Design the outer ring of a hand-held syringe filter. It shows the filter's grade by colour, gives gloved fingers a grip, and backs up the welded joint between two natural PP halves. It never touches the sample.

The welded capsule's edge, from z = 0 upward, is:
- 29 mm across to z = 0.6, with a bevel running in to 27 mm below z = 0
- a flange out to 31.6 at z = 1.1, its lower corner chamfered 0.5
- nearly upright to z = 3.2, then bevelled in to 29.6 at z = 4.05
- a step down at 28.6 to a flat land at z = 3.7, which runs in to 24.2

Fingers apply up to 120 N mm. At 5.5 bar the halves are pushed apart with 340 N; the weld can carry this, and the ring should share it. The filter may be 37 mm wide at most. It sees one autoclave run at 121 °C. Quantity: 5 million a year, with no manual assembly.

A snapped-on ring would need clearance and could turn under the fingers. I injection-mould this one in green PP straight over the capsule, so it bonds to the same plastic and fills the edge's shape.

The section is a C. A 0.6 mm lip reaches under the flange and a 1.1 mm lip covers the land, so both hold the halves together. The wall between them is about 0.65 mm and brings the outside to 33 mm. With glove friction of 0.3, 120 N mm then takes a 12 N pinch.

The upper opening is 26 mm, which leaves 0.9 mm of bare land for the steel to shut on; below, it shuts on the capsule's bevel. The foot is rounded at 1.3 mm and the parting line runs along the top of that round, with draft above it. The shoulder follows the capsule's bevel to keep the wall even. Three ejectors push on the top face, and a vent pin there lets air out where the melt meets.

CAD program (build123d, mm):

```python
"""Rim. Origin: the middle of its underside; the vent's mark lies on +x."""

from math import radians, tan
from build123d import *

DRAFT = tan(radians(1))
MEMBRANE_D = 26.4  # the disc of the nominal 30 mm size
SEAT_PLAY = 0.3  # on the membrane's diameter
STOP_Z = 11.3  # the halves land on each other here
STOP_WIDTH = 0.3  # this ring also keeps flash from the membrane
TRAP_WIDTH = 0.4  # flash trap: a half-round groove in the inlet, under a rebate in the outlet
TRAP_HEIGHT = 0.4  # of the rebate
WELD_INTERFERENCE = 0.36  # on the diameter; the halves are drawn as moulded and overlap by what melts
WELD_DEPTH = 1.1
WELD_STEP = 0.15  # height of the sloping step on which the melt starts
PILOT_LENGTH = 0.5  # guides the outlet before it meets the step
PILOT_PLAY = 0.05  # a side
SEAT_D = MEMBRANE_D + SEAT_PLAY
STOP_D = SEAT_D + 2 * STOP_WIDTH
COLLAR_BORE = STOP_D + 2 * TRAP_WIDTH
OUTLET_D = COLLAR_BORE + WELD_INTERFERENCE
PILOT_D = OUTLET_D + 2 * PILOT_PLAY
WELD_TOP = TRAP_HEIGHT + WELD_DEPTH
COLLAR_HEIGHT = WELD_TOP + WELD_STEP + PILOT_LENGTH
RIM_D = 33
RIM_OPENING = 26
RIM_LOWER_OPENING = 29
RIM_LOWER_LIP = 0.6
RIM_Z = 9.4
RIM_HEIGHT = 4.8
RIM_TOP_D = 29.8
RIM_BEVEL = 1.3  # height of the shoulder
RIM_FOOT_R = 1.3  # the parting line runs along the top of this round
RIM_SEAM = 0.05  # step at the parting line
RIM_EDGE_R = 0.25
RIM_OPENING_DRAFT = tan(radians(5))
MARK_RING_D = 28
EJECTOR_D = 1.8
EJECTOR_COUNT = 3
VENT_D = 0.9  # a pin that lets the air out where the melt meets
MARK_HEIGHT = 0.05
INLET_D = 31.6
FLANGE_CHAMFER = 0.5  # follows the rim's foot
COLLAR_TOP_D = 29.6
COLLAR_BEVEL = 0.85  # follows the rim's shoulder
FLANGE_Z = RIM_Z + RIM_LOWER_LIP
INLET_PARTING_Z = FLANGE_Z + FLANGE_CHAMFER
COLLAR_Z = STOP_Z + COLLAR_HEIGHT
OUTLET_FLANGE_T = 1.8
OUTLET_LAND_Z = STOP_Z + OUTLET_FLANGE_T


def joint_wall(diameter, height, base=STOP_Z):
    """(r, z) on a drafted wall of the shear joint, at a height above the stop, which lies at z = base."""
    return diameter / 2 + height * DRAFT, base + height


INLET_EDGE = [(RIM_LOWER_OPENING / 2, RIM_Z), (RIM_LOWER_OPENING / 2, FLANGE_Z),
              (INLET_D / 2 - FLANGE_CHAMFER, FLANGE_Z + ((INLET_D - RIM_LOWER_OPENING) / 2 - FLANGE_CHAMFER) * DRAFT),
              (INLET_D / 2, INLET_PARTING_Z),
              (INLET_D / 2 - (COLLAR_Z - COLLAR_BEVEL - INLET_PARTING_Z) * DRAFT, COLLAR_Z - COLLAR_BEVEL),
              (COLLAR_TOP_D / 2, COLLAR_Z), joint_wall(PILOT_D, COLLAR_HEIGHT)]

# The C-section's hollow is the edge of the welded halves
capsule = [(RIM_OPENING / 2, OUTLET_LAND_Z), joint_wall(PILOT_D, OUTLET_FLANGE_T), *reversed(INLET_EDGE)]
hollow = [(r, z - RIM_Z) for r, z in capsule]
upper_lip = RIM_Z + RIM_HEIGHT - OUTLET_LAND_Z
side = RIM_HEIGHT - RIM_BEVEL - RIM_FOOT_R
edges = [(RIM_D / 2 - RIM_SEAM - side * DRAFT, RIM_HEIGHT - RIM_BEVEL), (RIM_TOP_D / 2, RIM_HEIGHT),
         (RIM_OPENING / 2 + upper_lip * RIM_OPENING_DRAFT, RIM_HEIGHT)]
with BuildPart() as rim:
    with BuildSketch(Plane.XZ) as section:
        with BuildLine():
            round_foot = RadiusArc((RIM_D / 2 - RIM_FOOT_R, 0), (RIM_D / 2, RIM_FOOT_R), -RIM_FOOT_R)
            Polyline(round_foot @ 1, (RIM_D / 2 - RIM_SEAM, RIM_FOOT_R), *edges, *hollow, round_foot @ 0)
        make_face()
        fillet([section.vertices().sort_by_distance(edge)[0] for edge in edges], RIM_EDGE_R)
    revolve(axis=Axis.Z)
    # Marks of the ejectors and the vent pin on the top face
    with BuildSketch(Plane.XY.offset(RIM_HEIGHT - RIM_EDGE_R)):
        with PolarLocations(MARK_RING_D / 2, EJECTOR_COUNT, start_angle=180):
            Circle(EJECTOR_D / 2)
        with Locations((MARK_RING_D / 2, 0)):
            Circle(VENT_D / 2)
    extrude(amount=RIM_EDGE_R + MARK_HEIGHT)

result = rim.part
```
